We need a marking for one long side of a micro servo's case; 500,000 servos a year carry one each. The flat of that side is 20.4 mm long, between rounded corners, and 16.2 mm high from the case's underside to its mounting tabs. Two seams between the plastic shells cross it, at 4.7 and 14.7 mm above the underside, and the marking should cover both. The case is 12.2 mm wide at its widest and has to drop through a frame window of 12.5 mm, so whatever is added must leave clearance there. It will be handled and will meet damp air. For repair, someone must be able to cut it along the seams with a knife.

Only 0.3 mm is free between case and window, so the marking has to be a film. I take self-adhesive PET, 0.1 mm thick, which leaves about 0.2 mm before any waviness, does not soften in damp air as paper does, and can still be slit with a knife.

At 19 x 14.8 mm it stays inside the flat even 0.6 mm off centre, so no edge has to bend round a corner. With its upper edge at the tabs it reaches down to 1.4 mm above the underside and covers both seams. Corners rounded to R1 avoid sharp points that would lift. R0.2 would be nearly such a point, and too tight for the die below: its rule is about 0.7 mm thick with the edge along the middle, so even the tightest bend cuts about R0.35. The upper corners' curves end 0.5 mm above the upper seam, so it stays covered over the full 19 mm. The outline is a plain rectangle, cut from the roll with a steel-rule die.

The model, in OpenSCAD:

```openscad
// Label, drawn lying flat: origin at the centre of its adhesive side, printed side toward +z, +y up the case.
//
// On the case the origin sits 8.8 mm above the underside.

$fn = 96;

label_l = 19;
label_h = 14.8;
label_t = 0.1;
label_r = 1;

module label() {
    linear_extrude(label_t)
        offset(r = label_r)
            square([label_l - 2 * label_r, label_h - 2 * label_r], center = true);
}

label();
```
